We need a soft end stop for the upper end of a 50 mm air cylinder's stroke. It rides on the piston's top face, which is the datum. A hub 30 mm across rises 2.5 mm from that face. At its root the hub is undercut to 28.8 mm over a height of 1.3 mm.

The stop lands flat on the cylinder's fixed cover, which offers a ring from 29.5 to 45 mm across, and must keep that face 3.5 mm from the datum so that the hub never hits it. The moving parts weigh 0.37 kg and arrive at up to 500 mm/s; air then holds them there with up to 1,963 N. When the air reverses, it must reach the whole piston face at once.

It lives in grease from -10 to 70 °C and has to go on without tools or glue. Quantity: 6,000 a year.

A ring that snaps over the hub needs no fastener, and at 6,000 a year it pays for a small mould. I choose urethane (TPU) of 90 Shore A, tough enough for repeated blows and elastic enough to stretch over the hub.

The ring is 40 mm outside and 3.5 mm high, so it stands 1 mm above the hub. A lip 1.1 mm high reaches 0.6 mm inwards and fills the undercut with 0.2 mm of height to spare. The bore only widens above the lip, so the core draws straight out; both walls have 2 degrees of draft.

Four slots, 4 mm wide and 1 mm deep, cross the top. Without them the seated ring would seal off the middle of the piston when the air reverses. They leave about 450 mm² of contact, so 1,963 N presses with 4.4 MPa. I expect a squeeze of a few tenths of a millimetre, inside the 1 mm available; a test must confirm it.

The part in FreeCAD (millimetres):

```python
"""Rod-side bumper."""

import math
import FreeCAD as App
import Part
from FreeCAD import Vector

bore_d = 50
hub_d = 30
bumper_seat = 2.5
undercut = 0.6
undercut_w = 1.3
bumper_proud = 1
bumper_h = bumper_seat + bumper_proud
bumper_lip_h = undercut_w - 0.2
bumper_draft = 2
rod_bumper_d = 40
air_slots = 4
air_slot_w = 4


def half_section(*corners):
    """A face to revolve about Z, from (diameter, z) corners."""
    points = [Vector(d / 2, 0, z) for d, z in corners]
    return Part.Face(Part.makePolygon(points + points[:1]))


def drafted(height):
    """What a bumper's draft takes off or adds to a diameter over that height."""
    return 2 * height * math.tan(math.radians(bumper_draft))


def air_slot_cutters():
    """Slots across a bumper's face: air reaches the whole piston while the bumper is seated."""
    slot = Part.makeBox(bore_d / 3, air_slot_w, bumper_proud,
                        Vector(bore_d / 6, -air_slot_w / 2, bumper_h - bumper_proud))
    return [slot.rotated(Vector(0, 0, 0), Vector(0, 0, 1), (180 + 360 * i) / air_slots)
            for i in range(air_slots)]


lip_d = hub_d - 2 * undercut
bumper = half_section(
    (lip_d, 0), (rod_bumper_d, 0), (rod_bumper_d - drafted(bumper_h), bumper_h),
    (hub_d + drafted(bumper_h - bumper_lip_h), bumper_h), (hub_d, bumper_lip_h), (lip_d, bumper_lip_h)
).revolve(Vector(0, 0, 0), Vector(0, 0, 1), 360)
bumper = bumper.cut(air_slot_cutters())

result = bumper
Part.show(result)
```
